When a load has been set down, the cup's spring plunger gives way by up to 5 mm, and a small air valve must feel that. Make the piece that works the valve. It moves with the cup. The cup's hub has a flat top, 52 mm across, with an M20 thread in its centre. The plunger's rod screws in there with a stem 21 mm long, below a 27 mm hexagon; the rod can't turn. The valve is fixed to the post. Its 6 mm pin points down, 35 mm behind the rod's axis, and must just touch your piece while the cup hangs. Only the valve's return spring presses on it. The valve's height can be adjusted against the hub. 60 a year.

The joint between hub and rod is already there, so the flag is clamped in it and needs no screw of its own. A 40 mm disc with a 20.5 mm hole slips over the M20 stem and covers the hexagon's corners, which measure 31 mm. Because the rod can't turn, the flag stays under the valve.

From the disc a tongue 20 mm wide runs back, its rounded end centred 35 mm from the axis. The 6 mm pin thus has 7 mm to spare on each side, which allows for the angle at which the flag is tightened.

It is 3 mm thick. That is stiff enough for a valve spring over a short overhang, and it leaves 18 of the stem's 21 mm in the hub. The laser cuts it from S235 sheet in one pass, with nothing to bend or tap, and zinc keeps it from rusting.

The model, in CadQuery:

```python
"""Valve flag. Clamped between the hub and the plunger's hexagon, with its tongue under the set-down valve."""

import cadquery as cq

POST_FOOT = (50, 20)
HUB_THREAD = (20, 1.5)
FLAG_D, FLAG_W, FLAG_T = 40, 20, 3
SET_DOWN_BODY = (20, 42, 32)
FLAG_REACH = (POST_FOOT[0] + SET_DOWN_BODY[0]) / 2

result = (
    cq.Workplane("XY")
    .circle(FLAG_D / 2)
    .extrude(FLAG_T)
    .pushPoints([(-FLAG_REACH / 2, 0)])
    .slot2D(FLAG_REACH + FLAG_W, FLAG_W)
    .extrude(FLAG_T)
    .faces(">Z")
    .workplane(origin=(0, 0, 0))
    .hole(HUB_THREAD[0] + 0.5)
)
```
